Four clear light-pipe feet stand over four LEDs behind a module cage. The part wanted here keeps the feet at their spacing and one LED's light out of the next pipe.

Sizes in mm, from the LEDs' centre line (x, rearward positive) and the plane where the feet begin, 3.3 above the board:
- Feet 2.8 long in x, 2.2 wide, corners 0.5, reaching 2.3 down, at y ±2.9 and ±6.6. Behind them the pipes' flat undersides lie in the plane, up to x 3, and stop the part as it is pushed on.
- The part must stay on the feet by itself, but the outer two need freedom to swing slightly while the pipes are snapped in.
- LEDs are 0805 at most, either way round, and up to 0.8 high.
- To come off a mounted cage, pipes and part are tilted 2.1°, front up, about a line at x −3.2, 5.35 above the board. Then they slide 1.2 rearward over the LEDs before they lift.
- The cage's rear face is at x −3.2; free room ends at x 7.
- −40 to 85 °C. We need 200,000 a year.

A single block with four through pockets does it, injection moulded in black polyamide 6 of a V-0 grade. It is 5.8 x 18.8 mm and 3.0 mm high, so it hangs 0.3 mm above the board and never carries load. Some light can pass under it, which is to be tested. The block needs this gap when the pipes are tilted to come off: its rear lower edge, 6.1 mm behind the pivot, comes down 0.22 mm, which leaves 0.08 mm. A block 3.1 mm high would hang only 0.2 mm above the board and touch it, 0.02 mm short of the room it needs.

The upper part of each pocket is a seat with 0.2 mm of play round its foot. In each of the inner two seats, four small ribs stand 0.1 mm into the foot's place and crush as the block is pushed on. The outer feet have no ribs and stay free to swing.

Below each seat is a room for the LED, 2.7 mm wide to take an 0805 either way round. It reaches 2.2 mm ahead of the LED's centre: half its length of 2 mm plus the 1.2 mm slide. The black wall between neighbouring pockets is about 1 mm at its thinnest. The pockets have 1° of draft and the outside 0.5°.

The part in CadQuery (millimetres):

```python
"""Organizer. A seat for each foot over a room for its LED; the origin is in the top face, between the feet."""

import cadquery as cq

T = 0.25
STOP_X = 48
PIPE_DRAFT = 1
PIPE_EDGE_R = 0.3
HEEL_Z = 3.3
LED_X, LED_Y = STOP_X + 16, (-6.6, -2.9, 2.9, 6.6)  # QSFP board layout
PIPE_FOOT_L, PIPE_FOOT_W, PIPE_FOOT_R, PIPE_FOOT_Z = 2.8, 2.2, 0.5, 1
PEG_PLAY = 0.1
BARB_L = 0.8
PIPE_SLIDE = T + PEG_PLAY + BARB_L + 0.05
ORGANIZER_X, ORGANIZER_L, ORGANIZER_W, ORGANIZER_H, ORGANIZER_R, ORGANIZER_DRAFT = 61.1, 5.8, 18.8, 3, 0.2, 0.5  # its height clears the board as the pipes are tilted
FOOT_PLAY = 0.2
RIB_CRUSH = 0.1
LED_L, LED_ROOM_W, LED_ROOM_BACK = 2, 2.7, 1.7  # for LEDs up to 0805, either way round


def rounded_rect(length, width, radius):
    return cq.Sketch().rect(length, width).vertices().fillet(radius)


seat, ahead = HEEL_Z - PIPE_FOOT_Z, LED_L / 2 + PIPE_SLIDE
organizer = (
    cq.Workplane("XY", origin=(ORGANIZER_X - LED_X + ORGANIZER_L / 2, 0, 0))
    .placeSketch(rounded_rect(ORGANIZER_L, ORGANIZER_W, ORGANIZER_R))
    .extrude(-ORGANIZER_H, taper=ORGANIZER_DRAFT)
)

foot = rounded_rect(PIPE_FOOT_L + 2 * FOOT_PLAY, PIPE_FOOT_W + 2 * FOOT_PLAY, PIPE_FOOT_R)
seats = (
    cq.Workplane("XY", origin=(0, 0, -seat))
    .placeSketch(*[foot.moved(cq.Location(cq.Vector(0, y, 0))) for y in LED_Y])
    .extrude(seat, taper=-PIPE_DRAFT)
)

# The rooms reach forward, so that the pipes slide on and off over the LEDs of a mounted cage
room = rounded_rect(ahead + LED_ROOM_BACK, LED_ROOM_W, PIPE_EDGE_R)
rooms = (
    cq.Workplane("XY", origin=((LED_ROOM_BACK - ahead) / 2, 0, -seat))
    .placeSketch(*[room.moved(cq.Location(cq.Vector(0, y, 0))) for y in LED_Y])
    .extrude(seat - ORGANIZER_H, taper=-PIPE_DRAFT)
)

# Crush ribs grip the inner feet; the outer ones stay free to swing as the pipes are snapped in
rib_x, rib_y = PIPE_FOOT_L / 2 + FOOT_PLAY, PIPE_FOOT_W / 2 + FOOT_PLAY
ribs = (
    cq.Workplane("XY")
    .pushPoints(
        [(x, y + dy) for y in LED_Y[1:-1] for x, dy in ((-rib_x, 0), (rib_x, 0), (0, -rib_y), (0, rib_y))]
    )
    .polygon(4, 2 * (FOOT_PLAY + RIB_CRUSH))
    .extrude(-seat)
)

result = organizer.cut(seats).cut(rooms).union(ribs)
```
